Each side panel of a machine hangs on two of these and must lift off by hand.

Measured outward (x) from the face of a 50 mm wide steel bracket to which the part is welded, and up (z) from the underside of the panel's top flange:
- The flange is 1.5 mm thick and begins at x = 7. Its slot is 8 mm across and 20 mm along the machine, centred at x = 15.
- The panel's face hangs from the flange's outer edge and leans in toward the floor. Its inside is at x = 25 at z = -15, and at x = 19.5 at z = -55.
- A fixed cover strip lies above, its underside at z = 11.5. Over the panels at the machine's ends, M4 button heads stand 2.2 mm down from it at x = 17, to z = 9.3.
- That strip's lip, 2 mm thick, drops in from above against the bracket and reaches down to z = -18.5. It must go in with the part already in place.
- Panel weight per part: 50 N. The panel must not slip outward when knocked.

Painted, indoors; 480 needed yearly.

The panel needs a ledge to stand on and a peg to hold it, and the lip needs a free way down behind both. All of that lies in one plane, so a flat profile laser-cut from 5 mm S235 does it with no bend.

The ledge runs from x = 8 to 22 mm at z = 0. From its middle rises a peg 6 mm wide and 6.5 mm high, with 1 mm of play on each side across the slot. The flange has 10 mm of room above it, but only 7.8 mm under the screw heads. Lifting it 6.5 mm clears the peg and leaves 3.5 mm under the cover strip and 1.3 mm under the heads; a peg of 8 mm would trap the panel.

Behind the ledge an 8 mm wide gap is open at the top and goes down to z = -25.5, which is 7 mm below the lip. Under it a 30 mm edge meets the bracket for the weld. At 50 N the stress there is about 1 MPa. Below the ledge the outer edge slants back, 3 mm clear of the panel's face. Tumbling takes off the burrs before painting.

The part in OpenSCAD (millimetres):

```openscad
// Panel hook. The band's lip drops in behind it; a side panel lies on its shoulder, over the peg. x from the bracket, z from the shoulder.

$fn = 96;

PANEL_T = 1.5;
PANEL_TOP = 672;
PANEL_PEG_X = 2021;
PANEL_PEG = [6, 6.5];
HOOK_Z = [615, 645];
BRACKET_T = 5;
BRACKET_X = 2006;

low = HOOK_Z[0] - PANEL_TOP + PANEL_T;
high = HOOK_Z[1] - PANEL_TOP + PANEL_T;
near = PANEL_PEG_X - BRACKET_X - PANEL_PEG[0] / 2;
far = PANEL_PEG_X - BRACKET_X + PANEL_PEG[0] / 2;
peg = PANEL_PEG[1];

function unit(v) = v / norm(v);

// The arc of radius r that rounds corner p, between its neighbours a and b.
function arc(a, p, b, r) =
    let (
        u = unit(a - p),
        v = unit(b - p),
        half = acos(u * v) / 2,
        centre = p + unit(u + v) * r / sin(half),
        from = p + u * r / tan(half) - centre,
        start = atan2(from[1], from[0]),
        turn = sign(cross(-u, v)) * (180 - 2 * half),
        steps = ceil($fn * abs(turn) / 360)
    )
    [for (i = [0 : steps]) centre + r * [cos(start + turn * i / steps), sin(start + turn * i / steps)]];

// A flat face through corners [u, v], or [u, v, r] where the corner is rounded.
module outline(corners) {
    n = len(corners);
    flat = [for (c = corners) [c[0], c[1]]];
    polygon([
        for (i = [0 : n - 1])
            each len(corners[i]) == 3
                ? arc(flat[(i + n - 1) % n], flat[i], flat[(i + 1) % n], corners[i][2])
                : [flat[i]]
    ]);
}

module hook() {
    rotate([90, 0, 0])
        linear_extrude(height = BRACKET_T, center = true)
            outline([
                [0, low],
                [near, low, 3],
                [far + 4, -15, 3],
                [far + 4, 0],
                [far, 0],
                [far, peg, 2],
                [near, peg, 2],
                [near, 0],
                [near - 4, 0],
                [near - 4, high, 2],
                [0, high]
            ]);
}

hook();
```
